- Closes the front of a plough's hinged outer ski and backs up the wedge head ahead of it.
- Datum: the plough's centreline at ground level; sizes are (outboard, up).
- Ski box behind: 380 to 1,140 outboard, 160 to 400 up. Deck and side walls are 12 thick. A sloping guard runs from its outer top edge down to about 1,258 outboard at the bottom.
- Wedge back plate ahead, 25 from the box's end: reaches (1,150, 460) and (790, 585).
- The ski cants up 35 degrees about a hinge at (430, 490). A fixed centre plate, 570 high, ends at 380 outboard in the same plane; the wedge is bolted to it.
- Load: a boulder stalled on the wedge's wing can press it back with half the tow, 735 kN.
- Sea bed, stones. Four a year.

The wedge's wing needs something to land on, so this plate follows its outline instead of stopping at the ski's deck. It rises to 585 mm, against 400 for the box.

It is flat 20 mm S355, which leaves 5 mm to the wedge. The wing bends back from the centre plate, so its outer end lands first, beside the ski's outer side wall. At worst the end of that wall takes the whole load: 735 kN / (12 × 240 mm) = 255 MPa, against a yield of 355 MPa for its S355.

The inner top corner is cut off, from (380, 400) to (470, 585). A square corner at (380, 585) would swing to about (335, 539) at full cant, into the fixed centre plate. As cut, the top corner stays 28 mm outboard of it.

The outer edge slopes from 1,265 at the bottom to 1,180, and covers the end of the guard. The plate is profile-cut, then welded and painted with the ski.

CAD program (CadQuery, mm):

```python
"""Outer ski front."""

import cadquery as cq

PLATE = 20
SKI_X = 380
DECK_Z = 400
SKI_LIP_Z = 160
GUARD_X = 1265
HINGE_AT = (430, 490)
WEDGE_X = 1150
WEDGE_END_Z = 490
WEDGE_BACK_Z = 585
WEDGE_SHOULDER = 790

result = (
    cq.Workplane("XY")
    .polyline(
        [
            (SKI_X, SKI_LIP_Z),
            (GUARD_X, SKI_LIP_Z),
            (WEDGE_X + 30, WEDGE_END_Z - 40),
            (WEDGE_SHOULDER, WEDGE_BACK_Z),
            (HINGE_AT[0] + 40, WEDGE_BACK_Z),
            (SKI_X, DECK_Z),
        ]
    )
    .close()
    .extrude(PLATE / 2, both=True)
)
```
